Two of these pads stop a loaded carriage at each end of its travel when the drive is dead. Each must take about 5.2 J at 500 mm/s and be crushed by less than 6.7 mm, because metal meets after that. The wall behind it has two blind holes, 4 mm in diameter, 4.5 mm deep and 8 mm apart. The carriage meets the pad with a flat face at least 13.2 mm high, and the pad's free end must stand 16 mm from the wall. Sideways there is room for 22 mm. The pads are fitted by hand and exchanged after a crash; some grease and dust reach them. With four in each product, 4,000 are needed a year.

An elastic block that fixes itself suits moulding, and 4,000 a year pays for a simple tool. I choose TPU of about 90 Shore A, which stands grease.

The pad is 20 × 12 mm and 16 mm high, with rounded ends and 1° of draft. Two holes of 4.2 mm run 12 mm deep from the free end. They bring the walls and the floor to about 4 mm, so the part cools evenly without sinks, and they soften the pad.

I estimate 330 N/mm, so 5.2 J crushes it by √(2 × 5200/330) = 5.6 mm at 1.85 kN. Only about 1 mm is left before metal meets, so this must be tested. The sum also takes the pad as free at its sides. TPU keeps its volume, so at this crush the length of 20 mm swells to about 20/√(10.4/16) = 25 mm, and there is room for only 22 mm. The pad will press on the parts beside it, which stiffens it and raises the force. So it must be tested twice: free at its sides, where it is crushed most, and between walls 22 mm apart, where the force is highest, and its ends checked for tears.

Two stems, 4 mm long and 4.2 mm thick, press into the holes, and barbs of 4.6 mm hold them. Two stems also keep the pad from turning. The barbs are small enough to strip out of the mould.

The part in OpenSCAD (millimetres):

```openscad
// Bumper.

$fn = 96;
eps = 0.01;

BUMPER_L = 20;
BUMPER_W = 12;
BUMPER_H = 16;
BUMPER_DRAFT = 1;
BUMPER_CORE_D = 4.2;
BUMPER_FLOOR = 4;
BUMPER_ROUND = 1;
STEM_PITCH = 8;
STEM_L = 4;
STEM_HOLE = 4;
STEM_GRIP = 0.2;
STEM_BARB = 0.6;

stem = (STEM_HOLE + STEM_GRIP) / 2;
barb = (STEM_HOLE + STEM_BARB) / 2;
core = BUMPER_CORE_D / 2;
lean = (BUMPER_H - BUMPER_FLOOR) * tan(BUMPER_DRAFT);

function row(pitch, count, middle = 0) =
    [for (i = [0 : count - 1]) middle + pitch * (i - (count - 1) / 2)];

// Points of an arc about centre c, from angle a to angle b.
function arc(c, r, a, b, steps = 24) =
    [for (i = [0 : steps]) c + r * [cos(a + (b - a) * i / steps), sin(a + (b - a) * i / steps)]];

// One drafted end of the bumper, rounded at the top.
module bumper_end() {
    r = BUMPER_ROUND;
    z = BUMPER_H - r;
    x = BUMPER_W / 2 - z * tan(BUMPER_DRAFT) - r / cos(BUMPER_DRAFT);
    rotate_extrude()
        polygon(concat(
            [[0, 0], [BUMPER_W / 2, 0]],
            arc([x, z], r, BUMPER_DRAFT, 90),
            [[0, BUMPER_H]]
        ));
}

module barbed_stem() {
    rotate_extrude()
        polygon([
            [0, -STEM_L],
            [stem - 0.5, -STEM_L],
            [barb, 1.5 - STEM_L],
            [stem - 0.05, 1.8 - STEM_L],
            [stem, 0],
            [stem, eps],
            [0, eps]
        ]);
}

// Drafted hollow, rounded at its floor and open at the top.
module hollow() {
    r = BUMPER_ROUND;
    x = core - lean + r * tan(BUMPER_DRAFT) - r / cos(BUMPER_DRAFT);
    rotate_extrude()
        polygon(concat(
            [[0, BUMPER_FLOOR]],
            arc([x, BUMPER_FLOOR + r], r, -90, -BUMPER_DRAFT),
            [[core, BUMPER_H], [core, BUMPER_H + eps], [0, BUMPER_H + eps]]
        ));
}

difference() {
    union() {
        hull()
            for (y = row(BUMPER_L - BUMPER_W, 2))
                translate([0, y, 0]) bumper_end();
        for (y = row(STEM_PITCH, 2))
            translate([0, y, 0]) barbed_stem();
    }
    for (y = row(STEM_PITCH, 2))
        translate([0, y, 0]) hollow();
}
```
